One sheet of a motor's stator core, please; 960,000 a year make stacks 16.8 mm long.

The stack is shrunk into an aluminium frame with a 36.4 mm bore, which grows about 0.03 mm more than steel when warm. Inside turns a rotor 19.0 mm across with eight magnet poles, at up to 5,000 r/min. There are twelve coils, one on each tooth, of 120 turns of 0.18 mm wire. They are wound into the closed core by a needle that needs 1.0 mm of free way, after a film has been laid in each slot with its edges 1.2 mm apart. Peak torque is 0.286 N m. The stack must hold together before it reaches the frame, and an end insulator needs something on it to set its angle.

Eight poles at 5,000 r/min make the field alternate at 333 Hz, so I use thin silicon steel, 0.35 mm, and 48 sheets. A progressive die suits nearly a million a year.

The bore is 20 mm, leaving a 0.5 mm air gap. Twelve teeth are 2.5 mm wide. A tooth's flux splits two ways behind it, so the ring outside the slots can be thinner than the tooth: about 1.7 mm at its narrowest. The slot mouths are 1.6 mm, wide enough for the film's edges and the needle between them.

The outside is 36.46 mm, ground as a stack, for 0.06 mm of shrink; about half remains when warm. Four half-sheared pegs of 0.8 mm, 0.15 mm high, lock each sheet to the next, and those on the last sheet set the insulator's angle. Four small grooves in the rim take welds. Pegs and grooves lie behind teeth, where the ring is widest.

CAD program (CadQuery, mm):

```python
"""Stator lamination."""

import math
import cadquery as cq

TEETH = 12
SHEET = 0.35
STATOR_D = 36.4
STATOR_BORE = 20
SHRINK_FIT = 0.06
TOOTH_W, TIP, ROOT, MOUTH, SLOT_R = 2.5, 10.8, 16, 1.6, 0.2
SEAMS, SEAM_D = 4, 1.2  # grooves for the welds of the stack
LOCKS, LOCK_D, LOCK_H, STATOR_LOCK_R = 4, 0.8, 0.15, 16.6  # half-sheared pegs that lock each sheet to the next
TOOTH_PITCH = 360 / TEETH
TOOTH_ANGLES = [TOOTH_PITCH * (k + 0.5) for k in range(TEETH)]
SEAM_ANGLES = TOOTH_ANGLES[1::TEETH // SEAMS]
STATOR_LOCK_ANGLES = TOOTH_ANGLES[::TEETH // LOCKS]


def polar(r, angle):
    return (r * math.cos(math.radians(angle)), r * math.sin(math.radians(angle)))


def ring_of(r, angles):
    return [polar(r, a) for a in angles]


def slot_corners():
    """One slot, about +X; the mouth runs out into the bore."""
    c, s = polar(1, TOOTH_PITCH / 2)
    flank = TOOTH_W / 2
    half = [(u * c + flank * s, u * s - flank * c) for u in (TIP, ROOT)]
    lip = (TIP - MOUTH / 2 * s) / c
    half = [(STATOR_BORE / 2 - 1, MOUTH / 2), (lip, MOUTH / 2), *half]
    return [*[(x, -y) for x, y in half], (ROOT / c, 0), *half[::-1]]


slot = (
    cq.Workplane("XY")
    .polyline(slot_corners())
    .close()
    .extrude(SHEET)
    .edges("|Z")
    .filter(lambda e: abs(e.Center().y) > MOUTH)
    .fillet(SLOT_R)
)

lamination = (
    cq.Workplane("XY")
    .circle((STATOR_D + SHRINK_FIT) / 2)
    .circle(STATOR_BORE / 2)
    .extrude(SHEET)
)
for k in range(TEETH):
    lamination = lamination.cut(slot.rotate((0, 0, 0), (0, 0, 1), k * TOOTH_PITCH))

seams = (
    cq.Workplane("XY")
    .pushPoints(ring_of(STATOR_D / 2, SEAM_ANGLES))
    .circle(SEAM_D / 2)
    .extrude(SHEET)
)
locks = cq.Workplane("XY").pushPoints(ring_of(STATOR_LOCK_R, STATOR_LOCK_ANGLES)).circle(LOCK_D / 2)

result = (
    lamination
    .cut(seams)
    .union(locks.extrude(SHEET + LOCK_H))
    .cut(
        cq.Workplane("XY")
        .pushPoints(ring_of(STATOR_LOCK_R, STATOR_LOCK_ANGLES))
        .circle(LOCK_D / 2)
        .extrude(LOCK_H)
    )
)
```
